A small wind turbine stands on a steel mast whose foot rests on four rubber mounts, so that the rotor's shaking stays out of the roof. This part joins mast and mounts.

- Mast tube: 76.1 mm outside, 5 mm wall, upright on the centre, permanently joined.
- Four steel gussets, 8 mm thick, brace the tube at 0, 90, 180 and 270°. They stand on this part and reach 80 mm from the centre.
- Mounts: on a 240 mm circle at the same angles. Each has a 64 mm rubber ring above and below; spigots 32 mm across and 7 mm long enter from both sides. Their sleeves are ordered to suit the thickness between the rings.
- Worst gust: 1.6 kN from any side, 1.79 m above this part.
- Outdoors, -20 to 40 °C.
- Two people carry the turbine, so weight counts.
- 1,500 a year.

When the gust blows along one pair of mounts, a single mount takes 1.6 kN × 1.79 m / 0.24 m = 11.9 kN. From the gusset's end at 80 mm to the mount at 120 mm the plate bends freely, with 11.9 kN × 40 mm = 476 N m. On a section of 72 × 15 mm that is 176 MPa, about half the yield of S355.

The plate is a cross, because only the four arms carry load. A full disc of the same 312 mm would weigh about 8 kg; the cross weighs under 4 kg. Arms 72 mm wide support the whole 64 mm ring, and 50 mm radii ease the stress where they meet. At 15 mm thick, the two 7 mm spigots in each hole don't touch.

The tube enters a hole, so it can be welded inside and out. Structural tube of 76.1 mm is sold to ±1% and may measure 76.9 mm, 0.4 mm too much for a hole of 76.5 mm. The hole is therefore 77.2 mm; round the thinnest tube, of 75.3 mm, that leaves a gap of about 1 mm, which the welds bridge. The outline is flat, so it is laser cut, then powder coated once the mast is welded.

The model, in CadQuery:

```python
"""Foot plate."""

import cadquery as cq

MAST_D = 76.1
MAST_PLAY = 1.1  # in the hole that takes the tube for welding; the tube may measure 76.9
FOOT_W, FOOT_T, FOOT_CORNER = 72, 15, 50  # a cross, with a gusset and a rubber mount on each arm
ANCHOR_PCD, ANCHORS = 240, 4  # M12 anchors of the site, 100 proud, with lock nuts
MOUNT_SPIGOT = 32

cross = (
    cq.Workplane("XY")
    .slot2D(ANCHOR_PCD + FOOT_W, FOOT_W)
    .extrude(FOOT_T)
    .union(cq.Workplane("XY").slot2D(ANCHOR_PCD + FOOT_W, FOOT_W, 90).extrude(FOOT_T))
    .edges("|Z")
    .edges(cq.selectors.BoxSelector((-FOOT_W, -FOOT_W, -1), (FOOT_W, FOOT_W, FOOT_T + 1)))
    .fillet(FOOT_CORNER)
)

result = (
    cross.faces(">Z")
    .workplane(origin=(0, 0, 0))
    .hole(MAST_D + MAST_PLAY)
    .faces(">Z")
    .workplane(origin=(0, 0, 0))
    .polarArray(ANCHOR_PCD / 2, 0, 360, ANCHORS)
    .hole(MOUNT_SPIGOT)
)
```
